The open right end of a drone's wing needs a streamlined closure that also holds a position lamp. At the opening the aerofoil has a chord of 352 mm, 56 thick with 7 of camber, inside skins of 1.2 mm, and the last rib's face lies 28 mm inboard; the lamp looks outboard, and its shank, 10 mm across and 14 long, points inboard 146 mm behind the leading edge and 7 above the chord line, with its lead coming from inside. The closure may add up to 70 mm of span, sees about 60 N of air load, knocks, rain and sun, and is wanted 60 times a year.

A hollow, double-curved cap with a plug-in edge and a lamp seat would need a split mould. At 60 a year I print it in PA12, which is tough enough for knocks, and paint it against the sun.

It stands 61 mm past the wing's end and shrinks in three steps, from the full section to 298 mm of chord and 22 of thickness, which still leaves wall all round the lamp's shank.

A spigot 24 mm deep slips inside the skins and stops 4 mm short of the rib. It has 0.25 mm for glue at the wing's end. The wing grows inboard and the spigot doesn't, so at its inner end the gap is about 0.6 mm where the section is thickest and up to 1.4 at the rear: it takes a thickened adhesive that fills this. It covers the front 85% of the chord and leaves out the tapering rear, where the skins close from 18 mm apart to nothing: 60 N doesn't need a wall there. The shell is 1.6 mm thick and the spigot about 1.35. The inboard side is open, so loose powder falls out. The outer end is left 13 mm thick, and a 10.2 mm bore through it takes the lamp's shank and lets its lead in.

CAD program (build123d, mm):

```python
"""Right tip cap. x runs aft, y outboard and z up from the chord line; the wing's opening lies at y = 2060, with its leading edge at x = 1704."""

import math
from build123d import *

UPPER, LOWER = 1, -1
BOND = 0.15  # glue line
WING_WALL = 1.2
EDGE = 1
ROOT = (1675, 805, 116, 16)
OUTER = [(0, *ROOT, 0), (370, 1682, 750, 108, 15, 0), (2060, 1704, 352, 56, 7, 0)]
TIP = [OUTER[-1], (2090, 1706, 345, 54, 7, 0), (2110, 1714, 330, 44, 7, 0), (2121, 1734, 298, 22, 7, 0)]
TIP_LAMP_X = 1850
Y = Vector(0, 1, 0)
ON_BASE = (Align.CENTER, Align.CENTER, Align.MIN)


def on(at, z_dir, x_dir=None):
    """A place with its z axis along z_dir."""
    return Plane(origin=at, x_dir=x_dir, z_dir=z_dir).location


def boss(at, along, d, length, mode=Mode.ADD):
    with Locations(on(at, along)):
        Cylinder(d / 2, length, align=ON_BASE, mode=mode)


def bore(at, along, d, depth):
    boss(at, along, d, depth, Mode.SUBTRACT)


def fullness(u):
    """Half thickness of a four-digit NACA section of thickness 1, at the share u of its chord."""
    return 5 * (0.2969 * math.sqrt(u) - 0.126 * u - 0.3516 * u**2 + 0.2843 * u**3 - 0.1036 * u**4)


def foil_point(row, u, face, depth=0):
    """x and z on the UPPER or LOWER face, that depth under the skin."""
    _, nose, chord, thick, camber, flare = row

    def skin(root):
        u = root * root
        h = thick * fullness(u) + EDGE * u
        return nose + chord * u + 0.05 * h * (1 - u) - flare * max(1 - 4 * u, 0) ** 2, 4 * camber * u * (1 - u) + face * h

    (x, z), (x1, z1) = skin(math.sqrt(u)), skin(math.sqrt(u) + 1e-5)
    step = face * math.hypot(x1 - x, z1 - z)
    return x + depth * (z1 - z) / step, z - depth * (x1 - x) / step


def foil_curve(row, face, depth, end=1.0, start=0):
    points = [foil_point(row, end * (k / 20) ** 2, face, depth) for k in range(start, 21)]
    return [Vector(x, row[0], z) for x, z in points]


def spline(points):
    return Edge.make_spline(points, parameters=list(range(len(points))))


def foil_wire(row, depth=0, end=1.0):
    top, bottom = foil_curve(row, UPPER, depth, end), foil_curve(row, LOWER, depth, end)
    top[0] = bottom[0] = (top[0] + bottom[0]) / 2
    return Wire([spline(top), Edge.make_line(top[-1], bottom[-1]), spline(bottom)])


def foil_body(rows, depth=0, end=1.0, ruled=True):
    return Solid.make_loft([foil_wire(row, depth, end) for row in rows], ruled)


TIP_SPIGOT = 24

joint = OUTER[-1]
spigot = [(joint[0] - TIP_SPIGOT, *joint[1:]), (joint[0] + 4, *joint[1:])]
with BuildPart() as cap:
    add(foil_body([(joint[0] + BOND, *joint[1:]), *TIP[1:]], ruled=False))
    add(foil_body(spigot, WING_WALL + 0.25, 0.85))
    add(foil_body([(joint[0] - TIP_SPIGOT - 1, *joint[1:]), TIP[1], (TIP[2][0] - 2, *TIP[2][1:])], 2.8, 0.8), mode=Mode.SUBTRACT)
    add(foil_body([(joint[0] + 2, *joint[1:]), TIP[1], (TIP[2][0] - 2, *TIP[2][1:])], 1.6, 0.88), mode=Mode.SUBTRACT)
    bore((TIP_LAMP_X, TIP[-1][0], TIP[-1][4]), -Y, 10.2, 20)

result = cap.part
```
